A docking charger feeds a mobile robot through two fixed contacts. This is one of them; 80 are needed a year. Measure x from the middle of the seat's pocket, and depth from the contact face.

- Current: 50 A at 48 V.
- The charger's shoe is 60 mm long and 12 mm high and presses with 40 N. Docking may miss by ±20 mm along and ±3 mm in height.
- Seat: a plastic pocket, 125 x 21 mm, with M3 threads on its centre line at x = -45, -18, 9 and 36.
- A slot through the seat, from x = 51.5 to 62.5, leads to the back of the door.
- There an M6 cable lug is bolted on, 28 mm behind the contact face.
- An insulating plate stands 37.5 mm behind the contact face and must not be touched.

Contact and terminal are one strip of 3 mm copper, laser-cut and folded once, so there is no joint to heat up between them.

The shoe and its docking error need 100 x 18 mm. The bar is 118 x 20 mm, and its flat runs from x = -59 to 53, where the bend begins. Four countersunk M3 screws lie flush, so the shoe slides over them.

The leg passes through the slot and ends 36 mm behind the face, 1.5 mm short of the insulating plate. The narrowest copper is beside the lug's 6.6 mm hole: 13.4 x 3 = 40 mm², or 1.2 A/mm² at 50 A. That is low enough to stay cool.

CAD program (CadQuery, mm):

```python
"""Charging bar. Its contact face lies on z = 0; the leg behind the door is the terminal."""

import cadquery as cq

CLEAR = {3: 3.4, 4: 4.5, 5: 5.5, 6: 6.6, 8: 9, 10: 11, 12: 13.5}  # ISO 273 medium
SINK = 1.12  # ISO 10642: a head's radius over the thread's diameter
BAR_L = 118
BAR_W = 20
BAR_T = 3
BAR_LEG, BAR_TERMINAL = 36, 28
BAR_SCREWS = (-45, -18, 9, 36)

# Section of a sheet bent at right angles, with an inner radius of BAR_T
bar = (
    cq.Workplane("XZ")
    .moveTo(BAR_L / 2, -BAR_LEG)
    .lineTo(BAR_L / 2, -2 * BAR_T)
    .tangentArcPoint((BAR_L / 2 - 2 * BAR_T, 0), relative=False)
    .lineTo(-BAR_L / 2, 0)
    .lineTo(-BAR_L / 2, -BAR_T)
    .lineTo(BAR_L / 2 - 2 * BAR_T, -BAR_T)
    .tangentArcPoint((BAR_L / 2 - BAR_T, -2 * BAR_T), relative=False)
    .lineTo(BAR_L / 2 - BAR_T, -BAR_LEG)
    .close()
    .extrude(BAR_W / 2, both=True)
)

# Clearance holes for ISO 10642 heads
bar = (
    bar.copyWorkplane(cq.Workplane("XY"))
    .pushPoints([(x, 0) for x in BAR_SCREWS])
    .cskHole(CLEAR[3], 2 * SINK * 3, 90)
)

# Terminal hole
bar = (
    bar.copyWorkplane(cq.Workplane("YZ", origin=(BAR_L / 2, 0, 0)))
    .pushPoints([(0, -BAR_TERMINAL)])
    .hole(CLEAR[6])
)

result = bar
```
